In a robot's wrist, this gear takes the roll drive from a pinion and turns the hollow input of a strain wave reducer. The pinion has 25 teeth of module 1.5, 20° and 15 mm width, runs 45 mm from the gear's axis and turns 1.4 times as fast; the reducer's input ends in a 35.04 mm journal, 15 mm long, with a key 5 mm wide. It runs in grease at about 2,200 rpm, with up to 16 N m when the wrist speeds up, and 1,500 are made a year.

A ratio of 1.4 against 25 teeth asks for 35, and 1.5 × (25 + 35) / 2 gives the 45 mm centres. The tip diameter is 55.5 mm, and I match the pinion's 15 mm width.

The peak tooth force is 16 / 0.02625 = 610 N, which is small. Wear over years of reversing matters more, so the wheel is 16MnCr5, hobbed and case hardened. The bore is ground afterwards, because hardening moves it.

That bore is 35 mm, 0.04 mm under the journal, so the press fit centres the wheel and keeps it from rocking. The key is a safeguard. Its slot is 2.3 mm deep and centred under a tooth; its corners reach under the gaps on either side, where 4.4 mm of steel remain to the root circle. The teeth are thinned by 0.1 mm for running play.

The model, in FreeCAD:

```python
"""A4 wheel."""

import math
import FreeCAD as App
import Part
from FreeCAD import Vector


def polar(radius, angle):
    return radius * math.cos(math.radians(angle)), radius * math.sin(math.radians(angle))


LEAD_IN = 0.5
KEY_W = 5
KEY_HUB = {5: 2.3, 6: 2.8, 8: 3.3, 10: 3.3}  # depth in the hub, by width
A4_TAIL_D = 35
SPUR_MODULE, SPUR_TEETH, SPUR_W, SPUR_BACKLASH = 1.5, (25, 35), 15, 0.1
PRESSURE_ANGLE = 20


def turn(outer, bore, width):
    """A ring about the Z axis, each free edge with its lead-in."""
    r, b = outer / 2, bore / 2
    section = [
        (r - LEAD_IN, 0), (r, LEAD_IN), (r, width - LEAD_IN), (r - LEAD_IN, width),
        (b + LEAD_IN, width), (b, width - LEAD_IN), (b, LEAD_IN), (b + LEAD_IN, 0),
    ]
    points = [Vector(x, 0, z) for x, z in section]
    face = Part.Face(Part.makePolygon(points + points[:1]))
    return face.revolve(Vector(0, 0, 0), Vector(0, 0, 1), 360)


def keyway(bore, start, end, width=KEY_W):
    reach = bore / 2 + KEY_HUB[width]
    return Part.makeBox(reach, width, end - start, Vector(0, -width / 2, start))


def gap_angle(radius, pitch_radius, module, backlash, angle=PRESSURE_ANGLE):
    """Half the angle between two involute teeth, at that radius."""
    pressure = math.radians(angle)
    rolled = math.acos(min(1, pitch_radius * math.cos(pressure) / radius))
    return (math.pi * module / 2 + backlash) / (2 * pitch_radius) + math.tan(rolled) - rolled - math.tan(pressure) + pressure


def spline(points):
    curve = Part.BSplineCurve()
    curve.interpolate(points)
    return curve.toShape()


def tooth_gap(pitch_radius, module, backlash, root, tip, angle=PRESSURE_ANGLE):
    """One gap, on the +X side of the wheel's centre."""
    radii = [root + (tip - root) * k / 5 for k in range(6)]
    flank = [Vector(*polar(r, math.degrees(gap_angle(r, pitch_radius, module, backlash, angle))), 0) for r in radii]
    other = [Vector(p.x, -p.y, 0) for p in flank]
    return Part.Face(Part.Wire([
        spline(other),
        Part.LineSegment(other[-1], flank[-1]).toShape(),
        spline(flank[::-1]),
        Part.LineSegment(flank[0], other[0]).toShape(),
    ]))


def spur_gear(teeth, bore):
    r = SPUR_MODULE * teeth / 2
    gap = tooth_gap(r, SPUR_MODULE, SPUR_BACKLASH, r - 1.25 * SPUR_MODULE, r + 1.2 * SPUR_MODULE)
    cutter = gap.extrude(Vector(0, 0, SPUR_W))
    centre, axis = Vector(0, 0, 0), Vector(0, 0, 1)
    gaps = [cutter.rotated(centre, axis, (k + 0.5) * 360 / teeth) for k in range(teeth)]
    # the seam of the turned faces lies in the first gap, so no tooth is split
    blank = turn(SPUR_MODULE * (teeth + 2), bore, SPUR_W).rotated(centre, axis, 180 / teeth)
    return blank.cut(gaps)


wheel = spur_gear(SPUR_TEETH[1], A4_TAIL_D)
wheel = wheel.cut(keyway(A4_TAIL_D, 0, SPUR_W))

result = wheel
Part.show(result)
```
